- Foot of a desktop robot arm: it joins three legs and stands on the bench. Datum: the vertical turning axis and the bench top.
- Legs stand at front, left and right. Each foot is 38 mm wide, spans 39.5 to 52.5 mm from the axis, and has its underside 5 mm above the bench.
- Each foot is 5.5 mm thick at two holes for M4 × 10 screws, 30 mm apart and 47 mm from the axis.
- A motor 42.3 mm square hangs 38.3 mm behind the axis, down to 4 mm above the bench. Its shelf, 48 mm wide, covers the middle of the rear.
- Arm and load weigh 1.5 kg. Overturning reaches 0.85 N·m, forward or to either side.
- Room on the bench: 130 × 130 mm. Indoors.
- 200 a year.

The ring is a flat PLA octagon, 105 mm across and 5 mm thick, which puts its edge under the outer faces of the feet. The motor reaches below the ring's top, so the rear is open by 45 mm, 1.35 mm clear on each side.

The bench must meet a flat face, so the M4 nuts are trapped underneath in pockets 3.8 mm deep. A 3.2 mm nut then stays 0.6 mm off the bench, and the screw's end 0.5 mm. The ring is printed top face down, with the pockets open upward and no support.

At 52.5 mm, 1.5 kg resists 0.77 N·m, less than the 0.85 applied. Each end of the ring therefore has a 4.5 mm hole for a wood screw, 29 mm to the side and 36 mm behind the axis. There a driver passes beside the motor shelf, and 2.3 mm of print remains on either side of the hole.

CAD program (CadQuery, mm):

```python
"""Base ring."""

import cadquery as cq

M4_CLEAR = 4.3
M4_NUT_POCKET = 7.3  # across flats, for ISO 4032 M4
BENCH_HOLE_D = 4.5  # for a 4 mm pan-head wood screw
RING_R, RING_INNER_R, RING_H, RING_NUT_DEPTH = 52.5, 39.5, 5, 3.8
RING_GAP = 45  # open behind, for the base motor
BENCH_HOLES = (29, 36)  # one in each end of the ring, clear of the motor's shelf above
LEG_W, LEG_ANGLES = 38, (-90, 0, 180)
FOOT_SCREW_R = 47
LEG_SCREWS = 30
HEX_CORNERS = 2 / 3**0.5  # a hexagon's width over corners, for 1 across flats


def mirrored(points):
    """An outline from its half above the x axis."""
    return [*points, *((x, -y) for x, y in reversed(points) if y)]


def octagon(half, side):
    """A square with its corners cut, which leaves four sides of that length."""
    return mirrored([(half, side / 2), (side / 2, half), (-side / 2, half), (-half, side / 2)])


ring = (
    cq.Workplane("XY")
    .polyline(octagon(RING_R, LEG_W)).close()
    .polyline(octagon(RING_INNER_R, LEG_W)).close()
    .extrude(RING_H)
    .cut(cq.Workplane("XY").box(RING_GAP, RING_R, RING_H, centered=(True, False, False)))
)

bench_holes = (
    cq.Workplane("XY")
    .pushPoints([(side * BENCH_HOLES[0], BENCH_HOLES[1]) for side in (1, -1)])
    .circle(BENCH_HOLE_D / 2)
    .extrude(RING_H)
)
ring = ring.cut(bench_holes)

for angle in LEG_ANGLES:
    foot_screws = [(side * LEG_SCREWS / 2, -FOOT_SCREW_R) for side in (-1, 1)]
    foot = cq.Workplane("XY").transformed(rotate=(0, 0, angle + 90))
    holes = foot.pushPoints(foot_screws).circle(M4_CLEAR / 2).extrude(RING_H)
    ring = ring.cut(holes)
    # nut pockets
    foot = cq.Workplane("XY").transformed(rotate=(0, 0, angle + 90))
    pockets = foot.pushPoints(foot_screws).polygon(6, M4_NUT_POCKET * HEX_CORNERS).extrude(RING_NUT_DEPTH)
    ring = ring.cut(pockets)

result = ring
```
